This base carries the shoulder drive of a bench robot arm, indoors, 100 a year. With x forward from the shoulder axis and z up from the stand, M12 bolts sit at x -148 and 62, y ±82, and 8 mm dowels at x -115, y ±83; a Ø170 gear unit seats at z 230 on twelve M6 at Ø158, a Ø146 motor flange 12 mm lower on six M4 at Ø128, with an 80 mm square, 155 mm long motor beneath; the rear face, x -171, takes a cable bracket (M6 at y ±25, z 155 and 188) and a 124 x 78 connector plate centred at z 67, the front, x 88, takes a gauge on two M4 at y ±7.5, z 214, and a 24 x 92 stop stands on M8 screws at z 212, x -116 to -92. It must bear 820 N m of tipping any way, 615 N m of drive torque and an 8 kN blow on the stop at z 243, and beyond 87 mm from the axis it may not rise above z 225.

The base needs a stiff column, a cable room behind it and several machined faces. At 100 a year a sand casting in A356 gives all that with one pattern and one core.

A Ø172 column with 8 mm walls surrounds the motor, and a 136 mm wide box behind it holds the wiring. Faces that cross the middle plane, such as the box's roof, have 1° of draft away from it. Sole, top and rear carry 4 mm of stock for milling.

The foot is 20 mm thick and relieved 3 mm over its middle 100 mm, so it bears along both sides. Tipped sideways, the two far bolts pull 820 / (2 x 0.178) = 2.3 kN each, little for M12.

Near the top, an 11 mm ledge carries the motor flange; its underside is back-faced for the screws that come from below. The box's roof thickens to 18 mm under the stop, for M8 threads. The rear wall is 13 mm for the bracket's M6. Box and front pad stay below z 225.

CAD program (CadQuery, mm):

```python
"""Pedestal."""

from math import cos, radians, sin, tan
import cadquery as cq

COLUMN_H = 230
PITCH = {3: 0.5, 4: 0.7, 6: 1, 8: 1.25}
CLEAR = {4: 4.5}
LEAD_IN = 0.5
DRAFT = tan(radians(1))
DIAMOND_D = 5
DIAMOND_L = 6
STOP_DOWEL = (8, 20)
UP, DOWN, FORE, AFT, FAR = (0, 0, 1), (0, 0, -1), (1, 0, 0), (-1, 0, 0), (0, 1, 0)

OUTER_CIRCLE = 158  # the shoulder gear's outer bolt circle
OUTER_SCREWS = 12
COLUMN_D, WALL, PEDESTAL_STOCK = 172, 8, 4
FOOT_REAR, FOOT_FRONT, FOOT_W, FOOT_T, FOOT_R = -171, 88, 192, 20, 8
FOOT_BOLTS_X, FOOT_BOLTS_Y, FOOT_BOLT_D = (-148, 62), 82, 13  # M12 bolts on 210 x 164
FOOT_PADS, FOOT_PAD_H, FOOT_PAD_R, FOOT_FILLET, RELIEF_W, RELIEF_H = [(-166.5, -125.5), (46.5, 80.5)], 3, 3.5, 4, 100, 3
FOOT_SEAT_D, FOOT_SEAT_Z, FOOT_DOWEL, FOOT_DOWEL_D = 26, 20.5, (-115, 83), 8  # spot faces for ISO 7089 M12 washers
BOX_W, BOX_H, BOX_R, BOX_ROOF, BOX_BACK = 136, 215, 6, 12, 13
SEAT_D, SEAT_DEPTH, THROAT_D, THROAT_Z = 146, 12, 118, 205
PANEL_W = 124
PANEL_H = 78
PANEL_Z = 67
PANEL_RIM = 11
BASE_COVER_GAP = 1.5
BASE_COVER_SINK = 4
HARNESS_W, HARNESS_H, HARNESS_Z = 34, 50, 166
REAR_WINDOWS = [(PANEL_W - 2 * PANEL_RIM, PANEL_H - 2 * PANEL_RIM + 8, 5, 0, PANEL_Z), (HARNESS_W, HARNESS_H, 8, 0, HARNESS_Z)]
EARTH_X, EARTH_Z, EARTH_PAD, EARTH_SIGN_Z, PAD_PITCH = -110, 62, (26, 17, 3), 89, 15
GAUGE_PAD, GAUGE_Z = (28, 13), 214
POST_REAR = -116
POST_FRONT = -92
POST_W = 92
POST_Z = 212
POST_BOSS = 18
POST_DOWEL = (-110, 12)
POST_SCREW, BRIDGE_SCREW = (-106, 29), (-99.5, 8)  # class 12.9; the second pair stands farther from the stop's rear edge, over which a blow would tip it
POST_PAD = (POST_FRONT - POST_REAR + 4, POST_W + 12, 9.5, (POST_FRONT + POST_REAR) / 2)  # milled into the box's roof
FLANGE_CIRCLE, FLANGE_SCREWS, LEDGE_D, LEDGE_Z = 128, 6, 137, 207  # the motor flange is screwed from below, through a back-faced ledge
BRACKET_SCREW_Y = 25
BRACKET_SCREW_Z = (155, 188)


def ring(circle, count, z=0, start=0):
    return [(circle / 2 * cos(radians(start + 360 * k / count)), circle / 2 * sin(radians(start + 360 * k / count)), z) for k in range(count)]


def corners(a, b):
    return [(a, b), (-a, b), (-a, -b), (a, -b)]


def about_x(half):
    """A closed outline from its half on the side of positive y."""
    return half + [(p[0], -p[1], *p[2:]) for p in half[::-1]]


def inset(points, d):
    """The corners of a clockwise outline, moved inward by d."""
    out = []
    for before, p, after in zip(points[-1:] + points[:-1], points, points[1:] + points[:1]):
        m, n = (cq.Vector(b[1] - a[1], a[0] - b[0], 0).normalized() for a, b in ((before, p), (p, after)))
        move = (m + n) * (d / (1 + m.dot(n)))
        out.append((p[0] + move.x, p[1] + move.y, p[2] - d if len(p) > 2 else 0))
    return out


def outline(points):
    """A sketch through (u, v) or (u, v, radius) corners."""
    sketch = cq.Sketch().polygon([p[:2] for p in points + points[:1]])
    for u, v, *radius in points:
        if radius and radius[0]:
            sketch = sketch.vertices(cq.selectors.NearestToPointSelector((u, v, 0))).fillet(radius[0]).reset()
    return sketch


def oblong(length, width, radius, x=0, y=0):
    return cq.Sketch().rect(length, width).vertices().fillet(radius).reset().moved(cq.Location(cq.Vector(x, y, 0)))


def prism(sketch, start, end, plane="XY"):
    return cq.Workplane(plane).workplane(offset=start).placeSketch(sketch).extrude(end - start)


def disc(d, start, end, spots=((0, 0),)):
    return cq.Workplane("XY", origin=(0, 0, start)).pushPoints(list(spots)).circle(d / 2).extrude(end - start)


def block(x, y, z):
    return cq.Workplane("XY", origin=(x[0], y[0], z[0])).box(x[1] - x[0], y[1] - y[0], z[1] - z[0], centered=False)


def seat(d, mouth, floor):
    """A round seat with a lead-in at its mouth."""
    r = d / 2
    profile = [(0, floor), (r, floor), (r, mouth - LEAD_IN), (r + LEAD_IN, mouth), (0, mouth)]
    return cq.Workplane("XZ").polyline(profile).close().revolve(360, (0, 0, 0), (0, 1, 0))


# Like holes: their mouths, the way that the drill goes, and the (diameter, depth) of each drill.


def tapped(size, spots, way, depth, through=False):
    core = [] if through else [(size - PITCH[size], depth + 1.6 * PITCH[size])]
    return spots, way, [(size, depth)] + core


def clearance(size, spots, way, depth):
    return spots, way, [(CLEAR[size], depth)]


def reamed(d, spots, way, depth, through=False):
    core = [] if through else [(d - 0.2, depth + 0.6)]
    return spots, way, [(d, depth)] + core


def drill(body, *sets):
    for spots, way, drills in sets:
        for d, depth in drills:
            tools = [cq.Solid.makeCylinder(d / 2, depth, cq.Vector(*spot), cq.Vector(*way)) for spot in spots]
            body = body.cut(cq.Compound.makeCompound(tools))
    return body


def level(spots, z):
    return [(p[0], p[1], z) for p in spots]


FOOT_BOLTS = [(x, side * FOOT_BOLTS_Y) for x in FOOT_BOLTS_X for side in (1, -1)]
PANEL_SCREWS = corners(PANEL_W / 2 - 5, PANEL_H / 2 - 5)
BASE_SCREWS = about_x([(FOOT_REAR + 20, (BOX_W - WALL) / 2), *[p[:2] for p in ring(COLUMN_D - WALL, 5, start=36)[:2]]])
BRACKET_SCREWS = [(side * BRACKET_SCREW_Y, z) for z in BRACKET_SCREW_Z for side in (1, -1)]
PEDESTAL_HOLES = {
    "foot": (level(FOOT_BOLTS, 0), UP, [(FOOT_BOLT_D, FOOT_SEAT_Z)]),
    "foot dowels": reamed(FOOT_DOWEL_D, level(about_x([FOOT_DOWEL]), 0), UP, FOOT_T, True),
    "cover": tapped(3, level(BASE_SCREWS, BASE_COVER_SINK), UP, 6),
    "gear": tapped(6, ring(OUTER_CIRCLE, OUTER_SCREWS, COLUMN_H, 15), DOWN, 14),
    "gear dowel": reamed(DIAMOND_D, [(0, OUTER_CIRCLE / 2, COLUMN_H)], DOWN, DIAMOND_L),  # blind, which keeps the diamond pin captive
    "flange": clearance(4, ring(FLANGE_CIRCLE, FLANGE_SCREWS, COLUMN_H - SEAT_DEPTH), DOWN, COLUMN_H - SEAT_DEPTH - THROAT_Z),
    "post": tapped(8, level(about_x([POST_SCREW, BRIDGE_SCREW]), POST_Z), DOWN, POST_BOSS + 1, True),
    "post dowels": reamed(STOP_DOWEL[0], level(about_x([POST_DOWEL]), POST_Z), DOWN, STOP_DOWEL[1] / 2 + 1),
    "bracket": tapped(6, [(FOOT_REAR, y, z) for y, z in BRACKET_SCREWS], FORE, BOX_BACK + 2, True),
    "panel": tapped(4, [(FOOT_REAR, y, PANEL_Z + z) for y, z in PANEL_SCREWS], FORE, 8.2),
    "earth": tapped(4, [(EARTH_X + side * PAD_PITCH / 2, -BOX_W / 2 - EARTH_PAD[2], EARTH_Z) for side in (1, -1)], FAR, WALL + EARTH_PAD[2] + 1, True),
    "gauge": tapped(4, [(FOOT_FRONT, side * PAD_PITCH / 2, GAUGE_Z) for side in (1, -1)], AFT, 8),
}


def drafted(points, width):
    """A side outline (x, z), clockwise, drawn out to both sides of the parting y = 0 with draft."""
    rim = inset(points, DRAFT * width / 2)
    sections = [outline(p).moved(cq.Location(cq.Vector(0, 0, y))) for y, p in ((-width / 2, rim), (0, points), (width / 2, rim))]
    return cq.Workplane("XZ").placeSketch(*sections).loft(ruled=True)


def at_foot(edge):
    """Whether an edge lies where box and column stand on the foot."""
    middle = edge.positionAt(0.5)
    return (
        abs(middle.z - FOOT_T) < 1.1
        and BOX_W / 2 - 0.1 < abs(middle.y) < FOOT_W / 2 - 3
        and FOOT_REAR < middle.x < FOOT_FRONT - 12
    )


def pedestal_blank():
    """The outside of the casting; stock lies on the sole, the top and the rear face."""
    low, rear, top = -PEDESTAL_STOCK, FOOT_REAR - PEDESTAL_STOCK, COLUMN_H + PEDESTAL_STOCK
    box = (
        drafted([(rear, low), (rear, BOX_H), (0, BOX_H), (0, low)], BOX_W)
        .edges()
        .filter(lambda e: abs(e.Center().y) > BOX_W / 2 - 1 and e.Center().z > BOX_H - 2)
        .fillet(BOX_R)
    )
    foot = drafted([(rear, low), (rear, FOOT_T + 1), (FOOT_FRONT + 10, FOOT_T + 1), (FOOT_FRONT + 10, low)], FOOT_W)
    # the foot's front face, in which the column's blend runs out
    front = (
        drafted([(rear - 10, low - 10), (rear - 10, top + 10), (FOOT_FRONT + 1, top + 10), (FOOT_FRONT + 1, low - 10)], FOOT_W)
        .edges()
        .filter(lambda e: abs(e.Center().y) > FOOT_W / 2 - 1 and e.Center().x > FOOT_FRONT - 3)
        .fillet(FOOT_R)
    )
    column = drafted([(-COLUMN_D, 1), (-COLUMN_D, top), (COLUMN_D, top), (COLUMN_D, 1)], COLUMN_D + 2)
    column = column.intersect(disc(COLUMN_D, 0, 2 * COLUMN_H))

    blank = (
        box.union(column)
        .edges()
        .filter(lambda e: abs(abs(e.Center().y) - BOX_W / 2) < 0.1 and e.Center().x > -COLUMN_D / 2 and e.BoundingBox().zlen > BOX_H / 2)
        .fillet(10)
    )
    blank = blank.union(foot).edges().filter(at_foot).fillet(FOOT_FILLET)
    blank = blank.intersect(front)
    for x0, x1 in FOOT_PADS:
        blank = blank.union(drafted([(x0, FOOT_T / 2), (x0, FOOT_T + 1 + FOOT_PAD_H, FOOT_PAD_R), (x1, FOOT_T + 1 + FOOT_PAD_H, FOOT_PAD_R), (x1, FOOT_T / 2)], FOOT_W))
    x, (w, h) = FOOT_FRONT, GAUGE_PAD
    blank = blank.union(drafted([(x - 8, GAUGE_Z - h / 2), (x - 8, GAUGE_Z + h / 2), (x, GAUGE_Z + h / 2), (x, GAUGE_Z - h / 2)], w))

    length, height, rise = EARTH_PAD
    side = -BOX_W / 2
    pad = cq.Workplane("XZ", origin=(EARTH_X, side, EARTH_Z)).placeSketch(oblong(length, height, 3)).extrude(rise, taper=5)
    root = cq.selectors.BoxSelector(
        (EARTH_X - length / 2 - 1, side - 0.1, EARTH_Z - height / 2 - 1),
        (EARTH_X + length / 2 + 1, side + 0.1, EARTH_Z + height / 2 + 1),
    )
    blank = blank.union(pad).edges(root).fillet(2)

    # the raised earth sign
    sign = cq.Workplane("XZ", origin=(EARTH_X, side, EARTH_SIGN_Z))
    blank = blank.union(sign.circle(14).circle(12).extrude(0.6))
    for length, height, z in ((2, 10, 4), (16, 2, -1), (10, 2, -4.5), (4, 2, -8)):
        blank = blank.union(sign.moveTo(0, z).rect(length, height).extrude(0.6))
    return blank


def pedestal_room():
    """What the core leaves free: the column, the box, and the windows in its rear face."""
    r, half, roof, rear = COLUMN_D / 2 - WALL, BOX_W / 2 - WALL, BOX_H - BOX_ROOF, FOOT_REAR + BOX_BACK
    room = prism(outline([(-half, -30), (half, -30), (half, roof, 8), (-half, roof, 8)]), rear, -30, "YZ")
    boss = [(POST_REAR - 4, POST_Z - POST_BOSS, 4), (0, POST_Z - POST_BOSS), (0, BOX_H), (POST_REAR - 20, BOX_H)]
    room = room.cut(prism(outline(boss), -BOX_W / 2, BOX_W / 2, "XZ"))
    profile = [(0, -30), (r, -30), (r, THROAT_Z, 10), (THROAT_D / 2, THROAT_Z), (THROAT_D / 2, COLUMN_H + 30), (0, COLUMN_H + 30)]
    room = room.union(cq.Workplane("XZ").placeSketch(outline(profile)).revolve(360, (0, 0, 0), (0, 1, 0)))
    room = room.edges("|Z").filter(lambda e: abs(e.Center().y) > half - 0.1 and e.Center().x < 0).fillet(5)
    for window in REAR_WINDOWS:
        room = room.union(prism(oblong(*window), FOOT_REAR - 30, FOOT_REAR + BOX_BACK + 5, "YZ"))
    return room


def base_plan(gap, height):
    """The outline of column and box, as a plate on the sole."""
    half = BOX_W / 2 + gap
    return disc(COLUMN_D + 2 * gap, 0, height).union(block((FOOT_REAR, 0), (-half, half), (0, height)))


part = (
    pedestal_blank()
    .cut(pedestal_room())
    .intersect(block((FOOT_REAR, 2 * FOOT_FRONT), (-FOOT_W, FOOT_W), (0, COLUMN_H)))
    .cut(block((FOOT_REAR, FOOT_FRONT + 2), (-RELIEF_W / 2, RELIEF_W / 2), (0, RELIEF_H)))
    .cut(base_plan(BASE_COVER_GAP, BASE_COVER_SINK))
    .cut(prism(oblong(*POST_PAD), POST_Z, COLUMN_H))
    .cut(disc(FOOT_SEAT_D, FOOT_SEAT_Z, 2 * FOOT_T, FOOT_BOLTS))
    .cut(seat(SEAT_D, COLUMN_H, COLUMN_H - SEAT_DEPTH))
    .cut(disc(LEDGE_D, THROAT_Z - 1, LEDGE_Z))
)

result = drill(part, *PEDESTAL_HOLES.values())
```
